- Frame of a servo motor: holds the wound iron and gives about 1 kW to air blown along its four corners. 400 a year.
- Datum: axis and front face; x across, y up, z rearward.
- Iron: Ø170.25 x 190 from z 62, entered from the rear. It must stay gripped at 120 °C under 140 Nm. Ø3 clocking wire at (0, -85); retaining ring Ø171.6 x 2 behind.
- Shields at z 0 and 298: spigots Ø167.88 and Ø169.88, 4 long; Ø5 dowels, 5 proud, at (38.5, -88.6); 2 mm O-rings on Ø182 seal on the end faces.
- Four Ø8 rods on Ø215 at 45°.
- Sheet jacket: 188 square inside, weld at the bottom; M6 screw at x negative, y -25, z 282.
- On top: power connector, four M5 on 75 x 75 around z 244.5, leads rising at z 268; signal stem M12 x 1.5 at x -28, z 181; earth M6 at x 24, z 230. Both connectors rest on the 1 mm jacket; their gaskets, 85 square and Ø19, are squeezed to 1.6 on the housing.
- Signal leads, and the brake's two Ø2 leads from the front, pass behind the iron at 108°.

Tube, flats, fins and lead channel all run the full length, so one extruded 6063-T6 profile gives them. 400 pieces of 298 mm are about 120 m a year, enough for a die.

The profile's 165 bore is turned to 168 in front and 170.00 from z 62. The 1 mm step stops the iron. The 0.25 mm of grip falls by 170 x 11e-6 = 0.0019 mm per kelvin, so 0.06 is left at 120 °C. Heated to 130 °C, the bore grows by 0.43 and the iron drops in.

Each corner has four fins 3 mm thick; the inner two leave 8.6 mm for the rod. The flats are 90 wide, which puts thick metal under the connector's screws. The top one is milled to 93.95 from the axis and carries the jacket. The others stand at 93.3, clear of it, and a groove passes the weld. A channel 14 wide, out to radius 89, takes the leads.

The part in build123d (millimetres):

```python
"""Stator housing, built from its front face. Names in _X, and the first figure of EARTH_AT, are places along the motor from a face SHIELD_L further forward; SIGNAL_Y and the second figure of EARTH_AT lie across, along x."""

import functools
import math
from build123d import *

SIDE = 190
CORNERS = (45, 135, 225, 315)
DRAFT = 1
LEAD_IN = 0.8
PITCH = {2.5: 0.45, 3: 0.5, 4: 0.7, 5: 0.8, 6: 1, 8: 1.25, 12: 1.75}
DOWEL_D = 5
DOWEL_L = 14
DOWEL_IN = 9
DOWEL_SOCKET = (DOWEL_D + 0.1, DOWEL_L - DOWEL_IN + 1)  # blind, like the dowel's seat in the shield, so that no dowel can walk out
DOWEL_AT = (38.5, -88.6)
SEAT_GASKET_FITTED = 1.6
SHIELD_L = 42
STACK_X = 104
STACK_L = 190
STATOR_D = 170
STATOR_KEY_D = 3
MARK_ANGLE = 270
SNAP_T = 2
SNAP_DEPTH = 0.8
SNAP_FLOOR = STATOR_D / 2 + SNAP_DEPTH
REAR_X = 340
HOUSING_L = REAR_X - SHIELD_L
SHEET_T = 1
PAD_R = SIDE / 2 - SHEET_T - 0.05  # the top flat, on which the connectors clamp the jacket
JACKET_PLAY, PAD_STOCK, PAD_LEAD_IN, SEAM_RELIEF = 0.7, 0.65, 0.5, (6, 0.6)  # the other flats stand clear, and a groove passes the weld
FREE_PAD_R = SIDE / 2 - SHEET_T - JACKET_PLAY
PADS = {90: PAD_R, 0: FREE_PAD_R, 180: FREE_PAD_R, 270: FREE_PAD_R}  # all four are milled
GASKET_SEAT = SIDE / 2 - SEAT_GASKET_FITTED  # the connectors seat on the jacket, which limits their gaskets' squeeze
HOUSING_FRONT_BORE, PROFILE_BORE = 168, 165
PAD_W, FIN_T, FINS = 90, 3, ((5.8, 116), (15.5, 112))  # fins: offset from the diagonal, tip
DUCT_ANGLE, DUCT_W, DUCT_R = 108, 14, 89  # lead channel behind the stator iron
LEAD_WINDOW_X, LEAD_WINDOW = 310, (28, 58)
EARTH_AT = (272, 24)
PEG_X, PEG_Y, PEG_D, PEG_T = 324, -25, 19, 2.5
POWER_X = 286.5
POWER_SCREWS = 75
POWER_SEAT = 88
SIGNAL_X = 223
SIGNAL_Y = -28
SIGNAL_STEM_D = 12
SIGNAL_GASKET_D = 19


def polar(r, angle):
    return r * math.cos(math.radians(angle)), r * math.sin(math.radians(angle))


def grid_of(sizes):
    return [(i * sizes[0] / 2, j * sizes[1] / 2) for i, j in ((1, 1), (-1, 1), (-1, -1), (1, -1))]


def slope(length, angle=DRAFT):
    return length * math.tan(math.radians(angle))


def half_section(points, plane=Plane.XZ):
    """A face through (r, z) points, to revolve; a third number rounds that corner."""
    with BuildSketch(plane) as sketch:
        with BuildLine():
            Polyline(*[p[:2] for p in points], close=True)
        make_face()
        for p in points:
            if len(p) > 2:
                fillet(sketch.vertices().sort_by_distance((*p[:2], 0))[0], p[2])
    return sketch.sketch


def annulus(inner, outer, z=0.0):
    with BuildSketch(Plane.XY.offset(z)) as sketch:
        Circle(outer)
        Circle(inner, mode=Mode.SUBTRACT)
    return sketch.sketch


def radial(angle, r, z, across=0.0):
    """A plane that looks outward from the axis, with its x along the axis."""
    out = Vector(*polar(1, angle))
    return Plane(out * r + Vector(*polar(across, angle + 90), z), x_dir=(0, 0, 1), z_dir=out)


def facing_front(z):
    return Plane((0, 0, z), x_dir=(1, 0, 0), z_dir=(0, 0, -1))


def tap_depths(d, engaged, pitch=None):
    """How deep the tap and the full drill go for a screw that reaches so far in."""
    pitch = pitch or PITCH[d]
    return engaged + 1.6 * pitch, engaged + 3.3 * pitch


@functools.cache
def tapped(d, engaged, pitch=None):
    """A blind tapped hole from z = 0 downward, with the drill's point."""
    thread, drilled = tap_depths(d, engaged, pitch)
    core = (d - (pitch or PITCH[d])) / 2
    with BuildPart() as hole:
        revolve(half_section([(0, 1), (d / 2, 1), (d / 2, -thread), (core, -thread), (core, -drilled), (0, -drilled - slope(core, 20))]), Axis.Z)
    return hole.part


def drilled_hole(d, depth):
    """A blind hole from z = 0 downward, with the drill's point."""
    with BuildPart() as hole:
        revolve(half_section([(0, 1), (d / 2, 1), (d / 2, -depth), (0, -depth - slope(d / 2, 20))]), Axis.Z)
    return hole.part


def housing_profile(bore):
    """The extrusion: a tube with a flat on each side, and in each corner fins that guide a tie rod."""
    with BuildSketch() as profile:
        Circle(FREE_PAD_R - 0.1)
        Rectangle(2 * (PAD_R + PAD_STOCK), PAD_W)
        Rectangle(PAD_W, 2 * (PAD_R + PAD_STOCK))
        with Locations((0, SEAM_RELIEF[1] - FREE_PAD_R)):
            RectangleRounded(SEAM_RELIEF[0], 5, 0.5, align=(Align.CENTER, Align.MAX), mode=Mode.SUBTRACT)
        with PolarLocations(0, len(CORNERS), CORNERS[0]):
            for offset, tip in FINS:
                with Locations((0, offset), (0, -offset)):
                    RectangleRounded(2 * tip, FIN_T, 1)
        Circle(bore / 2, mode=Mode.SUBTRACT)
        with PolarLocations(bore / 2, 1, MARK_ANGLE):  # groove for the stator's key
            SlotCenterToCenter(STATOR_D - bore, STATOR_KEY_D + 0.15, mode=Mode.SUBTRACT)
        with BuildSketch(mode=Mode.SUBTRACT):
            with PolarLocations(DUCT_R - 6, 1, DUCT_ANGLE):
                Rectangle(14, DUCT_W)
            Circle(DUCT_R, mode=Mode.INTERSECT)
    return profile.sketch


HOUSING_BORE = [(STATOR_D / 2 + LEAD_IN, HOUSING_L), (STATOR_D / 2, HOUSING_L - LEAD_IN), (STATOR_D / 2, STACK_X - SHIELD_L), (HOUSING_FRONT_BORE / 2, STACK_X - SHIELD_L), (HOUSING_FRONT_BORE / 2, LEAD_IN), (HOUSING_FRONT_BORE / 2 + LEAD_IN, 0)]
SNAP_GROOVE = (STACK_X + STACK_L - SHIELD_L, STACK_X + STACK_L - SHIELD_L + SNAP_T + 0.1)
POWER_SCREW_IN, EARTH_SCREW_IN, PEG_IN = 7.5, 6.5, 6
PEG_SEAT, PEG_SEAT_D, SIGNAL_HOLE = SIDE / 2 - PEG_T, PEG_D + 1, SIGNAL_GASKET_D + 1

def top(x, y):
    return radial(90, GASKET_SEAT, x - SHIELD_L, -y)

with BuildPart() as housing:
    extrude(housing_profile(PROFILE_BORE), amount=HOUSING_L)
    revolve(half_section([(0, HOUSING_L), *HOUSING_BORE, (0, 0)]), Axis.Z, mode=Mode.SUBTRACT)
    extrude(annulus(STATOR_D / 2 - 1, SNAP_FLOOR, SNAP_GROOVE[0]), amount=SNAP_GROOVE[1] - SNAP_GROOVE[0], mode=Mode.SUBTRACT)
    for angle, r in PADS.items():  # the flats, with a lead-in for the jacket
        flat = half_section([(r, -1), (r, HOUSING_L - PAD_LEAD_IN), (r - PAD_LEAD_IN - 1, HOUSING_L + 1), (r + 3, HOUSING_L + 1), (r + 3, -1)], Plane.XZ.rotated((0, 0, angle)))
        extrude(flat, amount=PAD_W / 2 + 1, both=True, mode=Mode.SUBTRACT)
    with Locations(Location((*DOWEL_AT, HOUSING_L)), Pos(*DOWEL_AT) * Location(facing_front(0))):
        add(drilled_hole(*DOWEL_SOCKET), mode=Mode.SUBTRACT)
    with BuildSketch(top(POWER_X, 0)):  # seats of the two gaskets
        Rectangle(POWER_SEAT, SIDE)
        with Locations((SIGNAL_X - POWER_X, SIGNAL_Y)):
            Circle(SIGNAL_HOLE / 2)
    extrude(amount=1, mode=Mode.SUBTRACT)
    with BuildSketch(top(LEAD_WINDOW_X, 0)):
        RectangleRounded(*LEAD_WINDOW, 6)
    extrude(amount=-20, mode=Mode.SUBTRACT)
    with Locations(*[top(POWER_X + x, y) for x, y in grid_of((POWER_SCREWS, POWER_SCREWS))]):
        add(tapped(5, POWER_SCREW_IN), mode=Mode.SUBTRACT)
    with Locations(top(*EARTH_AT)):
        add(tapped(6, EARTH_SCREW_IN), mode=Mode.SUBTRACT)
    with Locations(top(SIGNAL_X, SIGNAL_Y)):
        Hole(SIGNAL_STEM_D / 2, 20)
    with Locations(radial(180, PEG_SEAT, PEG_X - SHIELD_L, -PEG_Y)):
        Cylinder(PEG_SEAT_D / 2, PEG_T, align=(Align.CENTER, Align.CENTER, Align.MIN), mode=Mode.SUBTRACT)
        add(tapped(6, PEG_IN), mode=Mode.SUBTRACT)

result = housing.part
```
